Lower deck of a six-rotor drone's frame, inside its shell. Positions are x right as seen from the front, y aft from the centre, in mm.

- Six arm roots stand on it, one every 60° from x: two M4 each at radius 171, 21 to either side. At full thrust each pulls outward with 600 N.
- A 40 post passes at (0, 190), with M4 at (±22, 190 ±20).
- 10 kg of batteries, 182 by 206, lie on the centre. Their 25 wide belts pass at (±91.75, ±60).
- M4 belly spacers: (±67.3, ±100).
- M3: battery guides (±95.7, ±107.7), power board (±40, ±38), main switch (±22, −133 ±11), radios (±54, 202 ±20), receiver (−43, 112) and (−25, 112).
- M8 aerials at (±48, 140) and (0, 116) use it as their ground plane.
- Cable grommets: 22 holes at radius 145 on each arm's line and at (0, 146); a 28 hole at (0, −170).

We need 40 a year.

The pulls are radial and 60° apart, so they run round the plate as a hoop. Six equal pulls of 600 N put 600 N along each side of a hexagon. I leave a rim about 20 wide beside the large corner windows; in 2 mm sheet that is 40 mm² and 15 MPa. Aluminium 7075-T6 has plenty in hand, and it serves as the aerials' ground plane, which plastic would not.

The outline is roughly a hexagon, 368 wide, with a tail that reaches y = 229 for the post and the radios. Under the batteries, three windows 164 wide take out weight. The two bars left between them are 12 wide and carry the power board's screws at y = ±38. Smaller windows lie under the main switch and the radios.

Everything is flat and cut through, so laser cutting makes outline, windows, belt slots and some fifty holes in one go, without tooling. Anodising follows. Its film insulates, so a circle of 12 round each aerial's hole is masked on the underside, where the aerial's base must touch bare metal.

The part in CadQuery (millimetres):

```python
"""Floor plate."""

import math
import cadquery as cq

ARMS = range(6)  # 0 right, then anticlockwise from above
FLOOR_T = 2
BLOCK_R = 160
BLOCK_T = 22
BLOCK_BOLTS = 42
BLOCK_MID = BLOCK_R + BLOCK_T / 2
FRAME_HOLE = 4.2
DROP_R = 145
GROMMET_HOLE = 22
RISER_Y = 146
FEED_Y = -170
FEED_HOLE = 28
SPACER_Y = 100
POST_Y = 190
POST_D = 40
POST_BOLTS = (22, 20)
PACK = (91, 206, 66)
BELT_Y = 60
BELT_W = 25
BELT_T = 1.5
BAY_X = PACK[0]
BAY_Y = PACK[1] / 2
GUIDE_AT = (BAY_X + 0.5, BAY_Y + 0.5)
GUIDE_BOSS = 4.2
MAIN_SWITCH_Y = -133
MAIN_SWITCH_SCREWS = (22, 11)
BOARD_SCREWS = (40, 38)
RADIO_AT = (54, 202)
RECEIVER_AT = (-34, 116)
WHIPS = [(48, 140), (-48, 140), (0, 116)]
WHIP_D = 8
CLEAR = {2.5: 2.9, 3: 3.4, 4: 4.5, 5: 5.5, 6: 6.6}


def polar(r, degrees):
    return r * math.cos(math.radians(degrees)), r * math.sin(math.radians(degrees))


def circle_of(r, count, first=0):
    return [polar(r, first + 360 * k / count) for k in range(count)]


def corners(x, y):
    return [(sx * x, sy * y) for sx in (1, -1) for sy in (1, -1)]


BLOCK_HOLE_R = math.hypot(BLOCK_MID, BLOCK_BOLTS / 2)
BLOCK_HOLE_ANGLE = math.degrees(math.atan2(BLOCK_BOLTS / 2, BLOCK_MID))
BLOCK_HOLES = [polar(BLOCK_HOLE_R, 60 * k + s * BLOCK_HOLE_ANGLE) for k in ARMS for s in (1, -1)]
RAIL_SPACERS = [BLOCK_HOLES[11], BLOCK_HOLES[8]]  # the front arm roots' inner holes, right and left; the belly spacers share their x
BELLY_SPACERS = [(x, y) for y in (-SPACER_Y, SPACER_Y) for x, _ in RAIL_SPACERS]
POST_SCREWS = [(x, POST_Y + y) for x, y in corners(*POST_BOLTS)]
GUIDE_SCREWS = corners(GUIDE_AT[0] + GUIDE_BOSS, GUIDE_AT[1] + GUIDE_BOSS)
RECEIVER_SCREWS = [(s * 9, -4) for s in (1, -1)]
MODULE_SCREWS = [*[(sx * RADIO_AT[0], RADIO_AT[1] + sy * 20) for sx in (1, -1) for sy in (1, -1)], *[(x, MAIN_SWITCH_Y + y) for x, y in corners(*MAIN_SWITCH_SCREWS)],
                 *[(RECEIVER_AT[0] + x, RECEIVER_AT[1] + y) for x, y in RECEIVER_SCREWS]]
FLOOR_GROMMETS = [*circle_of(DROP_R, 6), (0, RISER_Y)]


def plate(right_half, radius):
    outline = [*right_half, *[(-x, y) for x, y in reversed(right_half)]]
    return cq.Workplane("XY").polyline(outline).close().extrude(FLOOR_T).edges("|Z").fillet(radius)


def windows(places, size, radius):
    return cq.Workplane("XY").pushPoints(places).rect(*size).extrude(FLOOR_T).edges("|Z").fillet(radius)


gusset = (
    cq.Workplane("XY")
    .polyline([(104, 32), (150, 32), (150, 52), (104, 131)])
    .close()
    .extrude(FLOOR_T)
    .edges("|Z")
    .fillet(5)
    .mirror("XZ", union=True)
    .mirror("YZ", union=True)
)

floor = plate([(22, -191), (66, -175), (119, -145), (184, -32), (184, 32), (119, 145), (66, 175), (66, 229)], 4)
floor = floor.cut(gusset)
for places, size in (([(0, 0)], (164, 64)), ([(0, 68), (0, -68)], (164, 48)), ([(114, 0), (-114, 0)], (24, 36)), ([(0, MAIN_SWITCH_Y)], (32, 24)), (corners(*RADIO_AT)[::2], (14, 26))):
    floor = floor.cut(windows(places, size, 6))
floor = floor.cut(windows(corners(BAY_X + BELT_T / 2, BELT_Y), (4, BELT_W + 0.4), 1))
for places, d in ((BLOCK_HOLES, FRAME_HOLE), (BELLY_SPACERS + POST_SCREWS, CLEAR[4]), (GUIDE_SCREWS + MODULE_SCREWS + corners(*BOARD_SCREWS), CLEAR[3]),
                  (WHIPS, WHIP_D + 0.2), (FLOOR_GROMMETS, GROMMET_HOLE), ([(0, FEED_Y)], FEED_HOLE), ([(0, POST_Y)], POST_D + 0.6)):
    floor = floor.pushPoints(places).circle(d / 2).cutThruAll()

result = floor
```
